Join a plastic wheel to a motor shaft, so that it runs true at 11,500 rpm and can still be taken off for service.

The shaft is 2.3 mm in diameter and stands 20 mm out of the motor's face. Only its last 5 mm have a flat, which leaves 2.0 mm across. The wheel is 52 mm across and 12 mm wide, a 46 mm hub in polypropylene with a soft TPE tyre, and its middle plane lies 10 mm from the motor's face. The hub can be moulded to any shape you need round your part. On the side away from the motor there are 14 mm from the wheel's middle plane to the housing; on the motor's side, 8 mm.

Torque peaks at 10 mN m, with a small jolt each time a ball passes, about once a second. Two go into each product: 40,000 a year.

Plastic alone would creep on a 2.3 mm shaft, so the wheel gets a metal core with its own fastening. I turn it from free-cutting brass. Bore and outside come from one set-up and are concentric, which matters at 11,500 rpm.

Measured from the wheel's middle plane, away from the motor, a 5 mm shank runs from −3 to 5 mm. It is knurled, and the hub is moulded round it. 10 mN m at 2.5 mm radius is only 4 N on the knurl.

From 5 to 11 mm follows a 10 mm collar. It lies over the shaft's flat, which starts at 5 mm, and stays 3 mm clear of the housing. A cross hole at 8 mm is tapped M3. The collar gives the thread 3.85 mm of depth, and a 4 mm set screw bears on the flat without standing out. One screw frees the wheel.

The part in CadQuery (millimetres):

```python
"""Wheel bush. Its shank is knurled, and the hub is moulded over it; a set screw in its collar bears on the flat of the motor's shaft."""

import cadquery as cq

WHEEL_SHAFT_D = 2.3
BUSH_D, BUSH_FOOT, BUSH_COLLAR_D, BUSH_COLLAR_Z, BUSH_TOP, BUSH_SCREW_Z, BUSH_CHAMFER = 5, -3, 10, 5, 11, 8, 0.4
BUSH_DRILL, BUSH_TAP = (2.5, 5.3), (3, 4.5)  # size and depth of the M3 hole


bore, shank, collar = WHEEL_SHAFT_D / 2, BUSH_D / 2, BUSH_COLLAR_D / 2
bush = (
    cq.Workplane("XZ")
    .polyline([
        (bore, BUSH_FOOT + BUSH_CHAMFER), (bore + BUSH_CHAMFER, BUSH_FOOT), (shank - BUSH_CHAMFER, BUSH_FOOT), (shank, BUSH_FOOT + BUSH_CHAMFER),
        (shank, BUSH_COLLAR_Z), (collar, BUSH_COLLAR_Z), (collar, BUSH_TOP), (bore, BUSH_TOP),
    ])
    .close()
    .revolve(360, (0, 0, 0), (0, 1, 0))
)
for d, depth in (BUSH_DRILL, BUSH_TAP):
    bush = bush.cut(cq.Workplane("YZ", origin=(collar, 0, BUSH_SCREW_Z)).circle(d / 2).extrude(-depth))

result = bush
```
